- Moving contact carrier of a 15 A wall switch. It closes by its own spring and is held open by a cam.
- Datum: centre of the housing's back; x right, y up, z forward.
- Fixing: one 2 mm rivet at y 25.6, z 5, to a brass plate whose inner face is at x 14.64. The housing floor is at z 1.7.
- Moving contact: 5 mm head, 1.2 mm high, 2.5 mm shank, at x -10.3, y 26.8. It meets a fixed contact whose face is at z 12.05.
- Cam: 3 mm wide, centred on y 26.8. At OFF it touches the arm near x 2, z 10.1; in passing it dips to z 9.8; at ON its underside is at z 11.5.
- Passage: y 24.4 to 29.2 for x -8 to 8.
- Gap at OFF at least 1.5 mm when new; closing force about 1 N; 30,000 operations.
- 500,000 a year.

It must be spring and conductor at once, so I stamp it from 0.5 mm phosphor bronze and bend it with a generous 2 mm inside radius.

The arm is 4.2 mm wide to pass between its neighbours, and widens to 5.4 mm round the contact. From root to contact it is 22.4 mm. Held 4.5° down by the cam, it opens a gap of 22.4 x sin 4.5° = 1.76 mm.

The shape is shown held open. Made, the bend is set 4° past the closed position, so the arm presses the contacts with an estimated 1.3 N once the cam leaves it.

A single rivet would let the foot turn. The foot is therefore 6 mm wide and stands on the housing floor.

About 30 mm of this strip has a resistance near 1.7 milliohm, so 15 A makes 0.4 W.

CAD program (FreeCAD, mm):

```python
"""Contact arm, drawn with the switch lying on its back: z, forward on the wall, is up here."""

from math import cos, radians, sin, tan
import FreeCAD as App
import Part
from FreeCAD import Vector

SEAM_Z = 15.3
FLOOR = 1.7
BRASS_T = 0.76  # thickness of the brass plate, 0.030 in strip
PLATE_X = 15.4  # outer face of the brass plate
PLATE_END = 28.6
PIVOT_Z, THROW = 19.5, 25
CAM_L = 8.8
CAM_R = 0.9
CAM_LEAN = 11  # degrees between the cam and straight back, at mid-throw
ARM_T, ARM_R, ARM_W, ARM_Y, ARM_FOOT = 0.5, 2, 4.2, 26.8, 6
ARM_OPEN = 4.5
CONTACT_X, CONTACT_PAD = -10.3, 5.4
BUTTON_HOLE = 2.6
RIVET_HOLE = 2.1
RIVET_Z = 5
PLATE_BACK = PLATE_X - BRASS_T
RIVET_Y = PLATE_END - ARM_FOOT / 2
ARM_SLOPE, ARM_FOOT_X = tan(radians(ARM_OPEN)), PLATE_BACK - ARM_T / 2
NOSE_X, NOSE_Z = CAM_L * sin(radians(THROW - CAM_LEAN)), PIVOT_Z - CAM_L * cos(radians(THROW - CAM_LEAN))  # at OFF
ARM_MID_Z = NOSE_Z - (CAM_R + ARM_T / 2) / cos(radians(ARM_OPEN)) - NOSE_X * ARM_SLOPE
ARM_ROOT_X = ARM_FOOT_X - ARM_R - ARM_T / 2
ARM_ROOT_Z = ARM_MID_Z + ARM_ROOT_X * ARM_SLOPE
ARM_L = ARM_ROOT_X - CONTACT_X
ARM_END = [(CONTACT_X + 2.5, ARM_W / 2), (CONTACT_X + 0.8, CONTACT_PAD / 2, 2), (CONTACT_X - CONTACT_PAD / 2, CONTACT_PAD / 2, 2.6)]
ARM_PLAN = [(PLATE_BACK, PLATE_END - ARM_FOOT), (12, PLATE_END - ARM_FOOT), (9.5, ARM_Y - ARM_W / 2, 2),
            *[(x, ARM_Y - y, *r) for x, y, *r in ARM_END], *[(x, ARM_Y + y, *r) for x, y, *r in ARM_END[::-1]],
            (10, ARM_Y + ARM_W / 2, 2), (12, PLATE_END), (PLATE_BACK, PLATE_END)]

BEND_Z = ARM_ROOT_Z - (ARM_R + ARM_T / 2) / cos(radians(ARM_OPEN))  # centre of the bend, below the arm's root
BEND_ANGLE = 90 + ARM_OPEN
TIP_X = CONTACT_X - CONTACT_PAD / 2
TIP_Z = ARM_MID_Z + TIP_X * ARM_SLOPE
TIP_DX, TIP_DZ = ARM_T / 2 * sin(radians(ARM_OPEN)), ARM_T / 2 * cos(radians(ARM_OPEN))


def bend(radius, angle):
    """Point on the bend between foot and arm, in x and z."""
    return Vector(ARM_ROOT_X + radius * cos(radians(angle)), 0, BEND_Z + radius * sin(radians(angle)))


# Bent strip, seen from the front
foot_outer = Vector(PLATE_BACK, 0, FLOOR)  # the floor keeps its foot from turning
foot_inner = Vector(PLATE_BACK - ARM_T, 0, FLOOR)
tip_top = Vector(TIP_X - TIP_DX, 0, TIP_Z + TIP_DZ)
tip_bottom = Vector(TIP_X + TIP_DX, 0, TIP_Z - TIP_DZ)
outer = [bend(ARM_R + ARM_T, angle) for angle in (0, BEND_ANGLE / 2, BEND_ANGLE)]
inner = [bend(ARM_R, angle) for angle in (BEND_ANGLE, BEND_ANGLE / 2, 0)]
profile = Part.Wire([
    Part.LineSegment(foot_outer, outer[0]).toShape(),
    Part.Arc(*outer).toShape(),
    Part.LineSegment(outer[2], tip_top).toShape(),
    Part.LineSegment(tip_top, tip_bottom).toShape(),
    Part.LineSegment(tip_bottom, inner[0]).toShape(),
    Part.Arc(*inner).toShape(),
    Part.LineSegment(inner[2], foot_inner).toShape(),
    Part.LineSegment(foot_inner, foot_outer).toShape(),
])
arm = Part.Face(profile).extrude(Vector(0, 2 * ARM_FOOT, 0))
arm.translate(Vector(0, ARM_Y - ARM_FOOT, 0))

# Outline, seen from above
corners = [Vector(corner[0], corner[1], 0) for corner in ARM_PLAN]
plan = Part.Face(Part.makePolygon(corners + corners[:1])).extrude(Vector(0, 0, SEAM_Z))
for x, y, *radius in ARM_PLAN:
    if radius:
        middle = Vector(x, y, SEAM_Z / 2)
        edge = min(plan.Edges, key=lambda e: e.CenterOfMass.distanceToPoint(middle))
        plan = plan.makeFillet(radius[0], [edge])
arm = arm.common(plan)

# Holes for the contact button and the rivet
along = Vector(cos(radians(ARM_OPEN)), 0, sin(radians(ARM_OPEN)))
normal = Vector(-sin(radians(ARM_OPEN)), 0, cos(radians(ARM_OPEN)))
button = Vector(ARM_ROOT_X, ARM_Y, ARM_ROOT_Z) - along * ARM_L
button_hole = Part.makeCylinder(BUTTON_HOLE / 2, 4 * ARM_T, button - normal * (2 * ARM_T), normal)
rivet_hole = Part.makeCylinder(
    RIVET_HOLE / 2, 4 * ARM_T, Vector(PLATE_BACK - 2 * ARM_T, RIVET_Y, RIVET_Z), Vector(1, 0, 0)
)

result = arm.cut(button_hole).cut(rivet_hole).removeSplitter()
Part.show(result)
```
